This part closes the bottom of a cabinet on castors and carries what stands inside. It lies within a frame of 20 mm rails whose inner faces enclose 760 x 400 mm. From the cabinet's outer front left corner, the castors centre 55 mm in from each corner of an 800 x 440 mm outline, with four M8 screws on a 44 mm square. Their 110 mm steel plates bear under the rails too. A 42 kg pump unit stands on two M8 legs at x 445, y 50 and 390. A vacuum pump takes four M6 screws, 150 x 80 mm apart, about (190, 170). Two valves have M5 screws 36 mm apart in x about (690, 135) and (690, 200), and an earth bar has two 96 mm apart in y about (765, 168). Sixty are made a year.

The heaviest thing inside is the pump unit, about 206 N on each leg. Each leg stands only 30 mm from a rail, so the plate works as a short bracket: 206 × 30 = 6.2 N m. If a strip 60 mm wide takes it, 3 mm of steel sees about 69 MPa. That is comfortable for S235, without ribs. Under the castors, whose plates bridge to the rails, it is to be tested.

The outline is a plain 760 x 400 mm rectangle that fills the space between the rails and welds to them. The uprights stand outside it, so the corners need no notches.

There are 28 holes in five groups, and they have to agree with the feet and flanges that they hold. Laser cutting places them all in the same pass as the outline. They are clearance holes of 9, 6.6 and 5.5 mm for M8, M6 and M5, so a frame that pulls a little in welding still accepts its units.

CAD program (CadQuery, mm):

```python
"""Floor."""

import cadquery as cq

CLEAR = {3: 3.4, 4: 4.5, 5: 5.5, 6: 6.6, 8: 9, 10: 11, 12: 13.5}
LENGTH = 800
DEPTH = 440
TUBE = 20
INNER_L = LENGTH - 2 * TUBE
INNER_D = DEPTH - 2 * TUBE
FLOOR_T = 3
CASTOR_PLATE = 110
CASTOR_HOLES = 44
CASTORS = [(x, y) for x in (CASTOR_PLATE / 2, LENGTH - CASTOR_PLATE / 2) for y in (CASTOR_PLATE / 2, DEPTH - CASTOR_PLATE / 2)]
VACUUM_AT = (190, 170)
VACUUM_FEET = (150, 80)
EARTH_BAR_AT = (765, 168)
EARTH_BAR_HOLES = 96
RECIRC_ATS = ((690, 135), (690, 200))
RECIRC_HOLES = 36
WALL_X = 480
WALL_T = 15
LEG_W = 40
LEG_X = WALL_X - WALL_T - LEG_W / 2
CHEEK_YS = (50, 390)


def square(pitch, other=None):
    return [(i * pitch / 2, j * (other or pitch) / 2) for i in (-1, 1) for j in (-1, 1)]


def both(size):
    return -size / 2, size / 2


floor = (
    cq.Workplane("XY")
    .moveTo(LENGTH / 2, DEPTH / 2)
    .rect(INNER_L, INNER_D)
    .pushPoints([(x + u, y + v) for x, y in CASTORS for u, v in square(CASTOR_HOLES)] + [(LEG_X, y) for y in CHEEK_YS])
    .circle(CLEAR[8] / 2)
    .pushPoints([(VACUUM_AT[0] + u, VACUUM_AT[1] + v) for u, v in square(*VACUUM_FEET)])
    .circle(CLEAR[6] / 2)
    .pushPoints([(x + u, y) for x, y in RECIRC_ATS for u in both(RECIRC_HOLES)] + [(EARTH_BAR_AT[0], EARTH_BAR_AT[1] + v) for v in both(EARTH_BAR_HOLES)])
    .circle(CLEAR[5] / 2)
    .extrude(FLOOR_T)
)

result = floor
```
